A navigation lidar sits in a slot across the end of a cart, on a 4 mm steel ledge, and must look out as high as the slot allows. I need the spacer under it, 60 a year.

Datum: lidar axis, top of ledge. The slot is 110 mm high. The cart's face is 85 mm in front of the axis; 45 mm behind it, the slot's back wall has an opening 132 mm wide. The lidar is 86 mm tall on a 146 mm round base and slides in from the front once your piece is in place, so leave at least 3 mm above it. It has three M5 threads, 14 mm deep, on an 80 mm circle. The screws come up through the ledge. The cable rises on the axis through a grommet whose lip is 33 mm across and stands 3 mm above the ledge. The lidar weighs 1.1 kg. Its seat must be flat, since any tilt spoils the scan.

Of the 110 mm slot, the lidar takes 86 mm. A 20 mm spacer leaves 4 mm to slide it in.

Turning suits a round piece with two faces that must be flat and parallel. Aluminium 6061-T6 cuts quickly and does not rust in a slot open to the hall; it is painted cream.

The top is 150 mm across, 2 mm beyond the lidar's base all round, with a 2 mm chamfer. The lower 10 mm is a foot of 146 mm.

The bore is 38 mm. It clears the grommet's 33 mm lip, so the pedestal stands on the ledge and not on rubber. Three 5.5 mm holes, drilled in a jig, let M5 x 35 screws pass ledge and pedestal and reach 11 mm into the lidar. One set of screws holds both.

The part in CadQuery (millimetres):

```python
"""Lidar pedestal."""

import cadquery as cq

LIDAR_D = 150
PEDESTAL_H = 20
PEDESTAL_FOOT = (146, 10)
LIDAR_SCREW_R, LIDAR_CABLE_D = 40, 30
LEAD = 0.5
CLEAR = {3: 3.4, 4: 4.5, 5: 5.5, 6: 6.6, 8: 9, 10: 11, 12: 13.5, 16: 17.5, 20: 22}  # ISO 273 medium

bore, (foot, step) = LIDAR_CABLE_D + 8, PEDESTAL_FOOT

plate = (
    cq.Workplane("XY", origin=(0, 0, step))
    .circle(LIDAR_D / 2)
    .extrude(PEDESTAL_H - step)
    .faces("<Z").edges().chamfer(LEAD)
    .faces(">Z").edges().chamfer(2)
)

part = (
    cq.Workplane("XY")
    .circle(foot / 2)
    .extrude(step)
    .union(plate)
    .faces(">Z").workplane(origin=(0, 0, 0))
    .hole(bore)
    .faces("<Z").edges().chamfer(LEAD)
    .faces(">Z").edges(cq.selectors.RadiusNthSelector(0)).chamfer(LEAD)
    .faces(">Z").workplane(origin=(0, 0, 0))
    .polarArray(LIDAR_SCREW_R, -90, 360, 3)
    .hole(CLEAR[5])
)

result = part
```
